Design the plate behind the pouch slot of a PCR instrument. Take x from its middle, z above the bench and y forward from the manifold joint.

- Pouch fitment: 126 mm wide, underside z 123.5, rear y 26.6. Two press-in ball plungers, 6 × 7 mm, at x ±58, z 128.
- Pistons with O-rings: 6.9 mm across, 12.5 long, 10 stroke, 3 mm rods forward, 1.5 mm press-in keepers behind. Twelve at 9 mm pitch, z 128; five from x 41 to −31, z 107, whose rods pinch the pouch after only 1.7 mm; one at (14, 91) with an 8 × 6 mm magnet, at y 30.7 to 36.7 when withdrawn.
- Slot frame: y 45. It squeezes a sheet's 2.5 mm beads by 20%. Sheet: 33 × 45 at x −45, 95 × 27 at 0, 21 × 35 at 50, all z 86.
- Bladder air: x 50, 32, 14, −4, −22 at z 77; (−45, 70).
- Camera view: 22 mm at (−45, 86), through 24.8 × 2 glass.
- Legs: inner faces at x ±70, tops at z 140, M4 screws.

Air is 3.5 bar for the pistons, 1.2 bar for the bladders. Screw places are yours. 1,000 a year.

The twelve wells settle the bores: 7 mm at 9 mm pitch leaves 2 mm webs, ample for 3.5 bar. Bores, seats and ledge must agree in position, so I mill everything from one block of aluminium 6061-T6, ream the cylinders and anodise it.

Each bore is 24 mm deep from the rear: keeper 1.5, piston 12.5, stroke 10. Its floor is therefore the stop for a full stroke; the five pistons at z 107 stop sooner, on the pouch. Rods pass on through 3.2 mm guides.

Square mouths could nick the O-rings, which are 7.2 mm across before they go in, 0.2 mm more than the bores. Each mouth therefore has a smooth lead-in, 0.35 mm deep and opening to 7.4 mm. The webs there are 1.6 mm, and the keepers still have 1.15 mm of bore to grip.

Above z 123.5 the front is cut back 19 mm, which makes the fitment's ledge and leaves 26 mm of plate, 2 mm of it ahead of the bores. The ball plungers press into 5.97 mm holes there.

The sheet's seat is 2 mm deep, so the frame squeezes 2.5 mm beads by 20% and lands on metal. The glass lies flush with the seat's floor. The magnet withdraws into an 8.6 mm recess, 15 mm deep. Screw threads are blind.

The part in CadQuery (millimetres):

```python
"""Bladder plate.

Here y is the height above the bench, and z runs to the rear from the front face, which is the brief's y 45.
Constants that end in _Y, and the y of the leg screws, are the brief's y plus 183.
"""

import cadquery as cq

THREAD_PITCH, THREAD_L = {2.5: 0.45, 3: 0.5, 4: 0.7, 5: 0.8}, {3: 8.5, 4: 9.5}
SLOT_Y = 231
FRAME_T = 3.04
BAY_Y = 209
PLATE_Y = 183
FACE_Y = SLOT_Y - FRAME_T
SEAT_DEPTH = 2
PLATE_HALF = 70
PLATE_FOOT = 56
LEDGE_Z = 123.5
PLATE_TOP = 140
PITCH, DOSE_Z, SEAL_Z, BLISTER_Z, BLADDER_PORT_Z = 9, 128, 107, 86, 77
DOSERS = [(PITCH * (5.5 - k), DOSE_Z) for k in range(12)]
SEALS = [(41 - 2 * PITCH * k, SEAL_Z) for k in range(5)]
MAGNET = (14, 91)
MAGNET_ROOM = (8.6, 15)
PISTONS = [*DOSERS, *SEALS, MAGNET]
ARRAY, ARRAY_PORT = (-45, BLISTER_Z), (-45, 70)
BLISTERS = [(50, 16, 30), *((32 - 2 * PITCH * k, 12, 22) for k in range(4))]  # x, width, height: lysis, wash, beads, first PCR, dilution
AIR_PORTS = [*((x, BLADDER_PORT_Z) for x, _, _ in BLISTERS), ARRAY_PORT]
BORE = 7
BORE_L = 24
BORE_MOUTH = (7.4, 0.35)  # lead-in for the O-rings: diameter, depth
GUIDE_D = 3.2
AIR_D = 3.2
BLADDER_SEAT = [(*ARRAY, 34, 46, 16), (0, BLISTER_Z, 96, 28, 5), (BLISTERS[0][0], BLISTER_Z, 22, 36, 10)]  # x, z, width, height, corner; clear of the frame's screws
SIGHT_D, GLASS = 22, (24.8, 2)
CATCHES = [(-58, DOSE_Z), (58, DOSE_Z)]
CATCH = (6, 7, 5)
CATCH_SEAT = 5.97
FRAME_SCREWS = [(54, 111), (32, 114), (-4, 114), (-55, 113), (23, 67), (-22, 67)]
HEATER_SCREWS = [(x, z) for x in (-66, 66) for z in (62, 108)]
LEG_SCREWS = [(204, 70), (204, 118)]  # y, z
MANIFOLD_SCREWS = [*((x, z) for x in (-66, 66) for z in (62, 110, 134)), *((x, 121.2) for x in (-36, 0, 36)), (23, 96), (-13, 96), (23, 68), (-29, 63)]


def rods(points, d, z0, z1, plane="XY"):
    """Cylinders from z0 to z1 over a plane."""
    return cq.Workplane(plane).workplane(offset=min(z0, z1)).pushPoints(points).circle(d / 2).extrude(abs(z1 - z0))


def slab(x0, x1, y0, y1, z0, z1):
    return cq.Workplane("XY").box(x1 - x0, y1 - y0, z1 - z0, centered=False).translate((x0, y0, z0))


def rounded(x, y, width, height, r, depth):
    return (
        cq.Workplane("XY")
        .box(width, height, depth, centered=(True, True, False))
        .edges("|Z")
        .fillet(r)
        .translate((x, y, 0))
    )


def tapped(points, d, face, way, plane="XY"):
    """Blind tapped holes into a face: the thread, and the drilled end under it."""
    thread = rods(points, d, face, face + way * THREAD_L[d], plane)
    return thread.union(rods(points, d - THREAD_PITCH[d], face, face + way * (THREAD_L[d] + 2), plane))


rear, bay, seat = FACE_Y - PLATE_Y, FACE_Y - BAY_Y, SEAT_DEPTH

plate = slab(-PLATE_HALF, PLATE_HALF, PLATE_FOOT, PLATE_TOP, 0, rear)
plate = plate.cut(slab(-PLATE_HALF, PLATE_HALF, LEDGE_Z, PLATE_TOP, 0, bay))  # the fitment's ledge
for x, z, width, height, r in BLADDER_SEAT:
    plate = plate.cut(rounded(x, z, width, height, r, seat))

plate = (
    plate
    .cut(rods(PISTONS, BORE, rear - BORE_L, rear))
    .cut(rods([MAGNET], MAGNET_ROOM[0], 0, MAGNET_ROOM[1]))
    .cut(rods(PISTONS, GUIDE_D, 0, rear))
    .cut(rods(AIR_PORTS, AIR_D, 0, rear))
    .cut(rods([ARRAY], SIGHT_D, 0, rear))
    .cut(rods([ARRAY], GLASS[0] + 0.2, 0, seat + GLASS[1]))
    .cut(rods(CATCHES, CATCH_SEAT, bay, bay + CATCH[1]))
    .cut(tapped(FRAME_SCREWS + HEATER_SCREWS, 3, 0, 1))
    .cut(tapped(MANIFOLD_SCREWS, 3, rear, -1))
)
for s in (-1, 1):
    plate = plate.cut(tapped([(z, FACE_Y - y) for y, z in LEG_SCREWS], 4, s * PLATE_HALF, -s, "YZ"))
for x, z in PISTONS:  # the bores' mouths widen to the rear, so that they don't nick the O-rings
    plate = plate.cut(cq.Solid.makeCone(BORE / 2, BORE_MOUTH[0] / 2, BORE_MOUTH[1], cq.Vector(x, z, rear - BORE_MOUTH[1])))

result = plate
```
